A threaded brass ring clamps a stainless header in a vacuum gauge, and we need a loose piece between them so that the turning ring doesn't scrape the header. All sizes are from the common axis and the header's top face.

The header is 13.9 mm across, with a keyway 2.1 mm wide cut in from its rim to a radius of 5.6. Two feedthrough flanges stand 0.3 mm proud and reach out to a radius of 3.4. The ring has a 9 mm bore and a flat end face out to 13.6 mm. Your piece drops in through the M15 x 1 thread, whose core is 14 mm. That thread ends 0.2 mm below the header's top, and the ring's face should stay at least 1.2 mm above its end; the ring can sit up to 1.6 mm above the header. The clamping force is 1,300 N. Air side, baked at 100 °C. Quantity: 2,000 a year.

A flat ring is enough, so it is laser cut from stainless 304 sheet, bore first, and tumbled to take off the burr.

Stock of 1.21 mm sets the thickness. It holds the clamping ring 1.4 mm above the end of the thread, where the ring would otherwise run into the last, shallow turns before it clamped.

The outside is 13.6 mm, which drops through the thread's core with 0.2 mm a side. The 9 mm bore matches the ring's and passes the feedthrough flanges with 1.1 mm to spare. Between them lies a band 2.3 mm wide that bridges the keyway. The pressure on it is about 1,300 / 82 = 16 MPa, which is low for stainless.

The model, in OpenSCAD:

```openscad
// Washer.

$fn = 96;

washer_d = 13.6;
washer_t = 1.21;
ring_bore = 9;
eps = 0.01;

difference() {
    cylinder(d = washer_d, h = washer_t);
    translate([0, 0, -eps])
        cylinder(d = ring_bore, h = washer_t + 2 * eps);
}
```
